- One of three gears on a common axis in a robot's elbow. It passes a motor's drive to a thin tube.
- Zero is the gear's face on the motor side.
- Pinion: module 1.5, 34 teeth, 20° pressure angle, 60 mm away, face from −1 to 11 mm.
- Tube: starts at 6 mm with a hexagon 14 mm across flats, becomes round Ø15 at 18 mm and continues.
- A 6800 bearing (10 × 19 × 5), for a shaft inside the tube, must be carried at 0 to 5 mm.
- At 24 mm this part must press on the inner ring of a 6002 bearing, about Ø20 outside. That bearing sits behind a Ø27 opening in the next gear, whose face is at 22 mm.
- Peak torque 10.8 N m, reversing, about 3,000 rpm, in grease.
- 800 needed yearly.

The centre distance fixes the teeth: 2 × 60 / 1.5 − 34 = 46, on a Ø69 pitch circle. At peak the tooth force is 10.8 / 0.0345 = 313 N, so a 10 mm face is ample, and the wider pinion covers it on both sides.

The tube's wall is too valuable to drill for a pin, so a broached hexagon takes the torque. A hexagon centres poorly. For the last 6.5 mm I therefore grind a Ø14.98 seat, which presses on the round tube along six lands. If the seat ended at 18 mm, exactly where the tube becomes round, there would be no gap, and the tube's shoulder could stop the gear before its nose reaches the bearing at 24 mm. So the seat runs on to 17.5 mm, which keeps the shoulder 0.5 mm clear.

The hub is Ø24, then steps to Ø20 for its last 3 mm. That nose passes the next gear's Ø27 opening and touches only the bearing's inner ring. The small bearing presses into a Ø18.99 pocket at the other end, inside the toothed width, so it takes no extra length.

16MnCr5 is hobbed and case-hardened, and the seats are ground last.

The part in CadQuery (millimetres):

```python
"""J6 wheel."""

import math
import cadquery as cq


def polar(radius, angle):
    return radius * math.cos(math.radians(angle)), radius * math.sin(math.radians(angle))


BEARINGS = {6800: (10, 19, 5), 6001: (12, 28, 8), 6301: (12, 37, 12), 6002: (15, 32, 9), 6003: (17, 35, 10), 6805: (25, 37, 7), 6005: (25, 47, 12),
            6810: (50, 65, 7), 6816: (80, 100, 10)}
LEAD_IN = 0.8
BEARING_SEATS = {number: round(outside - 0.01, 2) for number, (_, outside, _) in BEARINGS.items()}  # M7
GEAR_SEAT = BEARING_SEATS[6800]
J6_GEARS = (1.5, 34, 46)  # module, pinion, wheel
BACKLASH = 0.04  # off the thickness of each tooth, in modules: it leaves room for the quench, as no machine grinds flanks
J6_WHEEL_FACE = 85
J4_WHEEL_FACE = 107
WHEEL_WIDTH = 10
ROOT_TUBE = (15, 2)
ROOT_FLATS = 14
ROOT_CORNER = 1
ROOT_SEAT = ROOT_TUBE[0] - 0.02
WHEEL_FLATS_END = 18
SHOULDER_ROOM = 0.5  # between the seat's floor and the tube's round shoulder, so the nose reaches its bearing first


def seat(diameter, mouth, floor, lead=LEAD_IN):
    """A bore that fits, with its lead-in."""
    way, radius = math.copysign(1, floor - mouth), diameter / 2
    profile = [(0, mouth), (radius + lead, mouth), (radius, mouth + way * lead), (radius, floor), (0, floor)]
    return cq.Workplane("XZ").polyline(profile).close().revolve(360, (0, 0), (0, 1))


def flank(module, teeth):
    """Radius and half angle of an involute tooth of 20 degrees: at the root, and at three points up to the tip."""
    pitch = module * teeth / 2
    base, root, tip = pitch * math.cos(math.radians(20)), pitch - 1.25 * module, pitch + module

    def involute(radius):
        angle = math.acos(min(1, base / radius))
        return math.tan(angle) - angle

    low = max(base, root + module / 4)
    return [(r, math.degrees((math.pi / 2 - BACKLASH) / teeth + involute(pitch) - involute(r))) for r in (root, low, (2 * low + tip) / 3, tip)]


def toothed(points, teeth):
    """The outline of a wheel with one tooth on +x."""
    outline = cq.Workplane("XY")
    for k in range(teeth):
        rising, falling = ([polar(r, 360 * k / teeth + side * half) for r, half in points] for side in (-1, 1))
        outline = outline.lineTo(*rising[0]) if k else outline.moveTo(*rising[0])
        outline = (
            outline.lineTo(*rising[1])
            .threePointArc(rising[2], rising[3])
            .lineTo(*falling[3])
            .threePointArc(falling[2], falling[1])
            .lineTo(*falling[0])
        )
    return outline.close()


end = J4_WHEEL_FACE + 2 - J6_WHEEL_FACE
module, _, teeth = J6_GEARS

# a hexagon with a flat on +x
flats = (
    cq.Workplane("XY")
    .polygon(6, ROOT_FLATS / math.cos(math.radians(30)))
    .extrude(end)
    .edges("|Z")
    .fillet(ROOT_CORNER)
    .rotate((0, 0, 0), (0, 0, 1), 30)
)

wheel = (
    toothed(flank(module, teeth), teeth)
    .extrude(WHEEL_WIDTH)
    .union(cq.Workplane("XY", origin=(0, 0, WHEEL_WIDTH)).circle(24 / 2).extrude(end - 3 - WHEEL_WIDTH))
    .union(cq.Workplane("XY", origin=(0, 0, end - 3)).circle(20 / 2).extrude(3))
    .cut(seat(ROOT_SEAT, end, WHEEL_FLATS_END - SHOULDER_ROOM))
    .cut(seat(GEAR_SEAT, 0, BEARINGS[6800][2]))
    .cut(flats)
)

result = wheel
```
